We need the body of a right-angle gearbox, 600 a year. Measure everything from the point where the two shaft axes cross. Customers bolt any of the six faces, each 70 mm from that point, with M10 screws on a 110 square, so nothing may stand proud of the three bare faces.

Left, right and back each take a bearing carrier: a 100 h7 spigot reaching in to 58.5, an O-ring centred at 65, a 134.94 rim outside, and four M8 screws on a 116 circle at 45 degrees, ending at 56.5. Two gears, one on the left axis and one on the back, measure 96 across at 42 from the centre and go in through the carriers' openings. The front takes an M10 x 1 filling plug, 8 long, whose head and ring are 14 across and 4 high together, and a label 60 x 35 and 0.2 thick, centred 37 above the plug. The body holds 0.4 litre of oil for life and passes 160 Nm about each axis to the bolts.

The body has to be stiff, oil-tight and hollow, so I cast it in grey iron on one sand core, mill all six faces and finish the bores last from the bottom face. The chamber is 92 x 102 x 116 with 20 mm rounds, set 5 towards the front. That leaves 12 mm walls top and bottom, 14 in front and 24 elsewhere.

The three 100 H7 bores run 36 deep, to 34 from the centre. The chamber reaches only 46 from the centre to the left, right and back, so the 96 mm end of each gear turns inside its bore. A 30 degree lead-in eases the O-ring past the edge.

The M8 holes are tapped 18 deep for 13.5 of screw. The M10 holes are tapped 25 deep; three of them cross in each corner, which leaves 15 of full thread, about 10 before the crossing and 5 beyond it. All are blind, so no oil creeps out along them. The plug's recess is 4.5 deep, which sinks its head 0.5 below the face. On a flat front the label would stand 0.2 proud, and the body would not sit flat when bolted there. So the front has a milled pocket for the label, 62 x 37 and 0.5 deep with 3 mm corners, centred 37 above the plug. The label lies 0.3 below the face with 1 to spare all round, and the wall behind it is still 13.5.

The model, in CadQuery:

```python
"""Housing."""

from math import radians, tan
import cadquery as cq

CUBE, CUBE_EDGE = 140, 1.5
FACE = CUBE / 2
MOUNT_SQUARE = 110
MOUNT_THREAD = (10, 1.5, 25, 30)  # size, pitch, tapped and drilled depth; 15 of full thread are left where three holes cross
COUNTERSINK = 0.5  # wider than the thread
BORE_D, BORE_DEPTH, BORE_LEAD = 100, 36, 1.7  # H7, with a 30 degree lead-in
CHAMBER, CHAMBER_Y, CHAMBER_R = (92, 102, 116), -5, 20  # cored oil chamber
PLUG_D = 10
PLUG_RECESS_D = 15
PLUG_RECESS = 4.5
PLUG_WALL = FACE + CHAMBER_Y - CHAMBER[1] / 2
LABEL_POCKET_W, LABEL_POCKET_H, LABEL_POCKET_R, LABEL_POCKET, LABEL_UP = 62, 37, 3, 0.5, 37  # sinks the label below the face
SCREWS = 4
SCREW_PCD = 116
SCREW_THREAD = (8, 1.25, 18, 20)


def revolved(*corners):
    """A round body from the (diameter, z) corners of its section."""
    section = cq.Workplane("XZ").polyline([(d / 2, z) for d, z in corners]).close()
    return section.revolve(360, (0, 0, 0), (0, 1, 0))


def tapped_hole(d, pitch, tapped, drilled, mouth=None, angle=90):
    """A countersunk blind thread below z = 0, ending in the drill's point."""
    mouth, core = mouth or d + COUNTERSINK, round(d - pitch, 1)
    return revolved((0, 0), (mouth, 0), (d, (d - mouth) / 2 / tan(radians(angle / 2))), (d, -tapped), (core, -tapped),
                    (core, -drilled), (0, -drilled - core / 2 / tan(radians(70))))


def make_chamber():
    return cq.Workplane("XY").box(*CHAMBER).edges().fillet(CHAMBER_R).translate((0, CHAMBER_Y, 0))


sides = [cq.Plane(origin=cq.Vector(*way) * FACE, normal=way)
         for way in [(1, 0, 0), (-1, 0, 0), (0, 1, 0), (0, -1, 0), (0, 0, 1), (0, 0, -1)]]

housing = cq.Workplane("XY").box(CUBE, CUBE, CUBE)
for axis in ("|Z", "|X", "|Y"):  # the twelve edges, four at a time
    housing = housing.intersect(cq.Workplane("XY").box(CUBE, CUBE, CUBE).edges(axis).chamfer(CUBE_EDGE))
housing = housing.cut(make_chamber())

bore = revolved((0, 0), (BORE_D + 2, 0), (BORE_D, -BORE_LEAD), (BORE_D, -BORE_DEPTH), (0, -BORE_DEPTH))
screw_hole = tapped_hole(*SCREW_THREAD).val()
for side in sides[:3]:  # right, left and back take the bearing carriers
    housing = housing.cut(cq.Workplane(obj=bore.val().moved(side.location)))
    housing = housing.cut(
        cq.Workplane(side).polarArray(SCREW_PCD / 2, 45, 360, SCREWS).eachpoint(lambda loc: screw_hole.moved(loc), True)
    )

# filling hole in the front
housing = (
    housing.faces("<Y").workplane(origin=(0, 0, 0))
    .cboreHole(PLUG_D, PLUG_RECESS_D, PLUG_RECESS, PLUG_WALL)
)

# label pocket in the front, above the filling hole
label_pocket = cq.Workplane("XY").box(LABEL_POCKET_W, 2 * LABEL_POCKET, LABEL_POCKET_H).edges("|Y").fillet(LABEL_POCKET_R)
housing = housing.cut(label_pocket.translate((0, -FACE, LABEL_UP)))

mount_hole = tapped_hole(*MOUNT_THREAD).val()
for side in sides:  # mounting holes
    housing = housing.cut(
        cq.Workplane(side).rarray(MOUNT_SQUARE, MOUNT_SQUARE, 2, 2).eachpoint(lambda loc: mount_hole.moved(loc), True)
    )

result = housing
```
